- Runs on the inside of a mower's rubber track, midway along the ground, and carries weight over humps.
- Datum: the fixed axle's centre. The belt's inner face is 63 mm below it.
- Two rows of guide horns stand 30 mm up from the belt, with 26 mm between them.
- Two sealed bearings, 47 mm outside and 14 mm wide, sit on the axle 4 mm apart.
- The roller stands through a slot 30 mm wide in the beam's top.
- Worst load: half of a 160 kg machine at 3 g, 2,350 N; on slopes the horns also push sideways.
- Grit, water, no care between services. 800 a year.

The axle's height fixes the radius at 63 mm, and the horns fix the width: a 24 mm tread leaves 1 mm each side in the 26 mm gap. Its edges are chamfered 1.5 mm so that they do not cut the horns.

The two bearings with their gap need a 32 mm hub, wider than the gap between the horns. It must therefore stay above them. The horns' tips are 33 mm from the axle, so a hub radius of 30 mm clears them by 3 mm.

Between hub and rim a 6 mm web is enough, and both hollows have 3° of draft and 3 mm fillets. That is a simple sand casting in iron, which also wears well against grit.

Tread, faces and bearing seats are turned. The seats are 46.98 mm, a light press for rings that turn with the roller. A rib bored to 41 mm between them stops each outer ring.

The part in CadQuery (millimetres):

```python
"""Middle roller."""

import math
import cadquery as cq

EDGE = 0.8
MID_R = 63
ROLLER_W, RIM_T, RIM_EDGE, WEB_T, HUB_R = 24, 7, 1.5, 6, 30
DRAFT, CAST_FILLET = 3, 3
BEARING_W = 14
BEARING_GAP, SEAT_D, SEAT_RIB_D = 4, 46.98, 41  # the seat is N7
HUB_W = 2 * BEARING_W + BEARING_GAP


def wheel_dish(hub_r, rim_r, web, rim, hub):
    """The drafted hollow on one face of a cast wheel, from the web's face up past rim and hub."""
    lean, top = math.tan(math.radians(DRAFT)), max(rim, hub) + 5
    return (
        cq.Workplane("XZ")
        .polyline([(hub_r - lean * (top - web), top), (hub_r, web), (rim_r, web), (rim_r + lean * (top - web), top)])
        .close()
        .revolve(360, (0, 0, 0), (0, 1, 0))
        .faces("<Z")
        .edges()
        .fillet(CAST_FILLET)
    )


def roller_casting(radius):
    """Rim, web and solid hub."""
    dish = wheel_dish(HUB_R, radius - RIM_T, WEB_T / 2, ROLLER_W / 2, HUB_W / 2)
    return (
        cq.Workplane("XY")
        .cylinder(ROLLER_W, radius)
        .union(cq.Workplane("XY").cylinder(HUB_W, HUB_R))
        .cut(dish)
        .cut(dish.mirror("XY"))
    )


radius = MID_R

seat = (
    cq.Workplane("XZ")
    .polyline([(0, BEARING_GAP / 2), (SEAT_D / 2, BEARING_GAP / 2), (SEAT_D / 2, HUB_W / 2 - EDGE),
               (SEAT_D / 2 + EDGE, HUB_W / 2), (0, HUB_W / 2)])
    .close()
    .revolve(360, (0, 0, 0), (0, 1, 0))
)

wheel = (
    roller_casting(radius)
    .edges(cq.selectors.RadiusNthSelector(-1))
    .chamfer(RIM_EDGE)
    .faces(">Z")
    .workplane(origin=(0, 0, 0))
    .hole(SEAT_RIB_D)
    .cut(seat)
    .cut(seat.mirror("XY"))
)

result = wheel
```
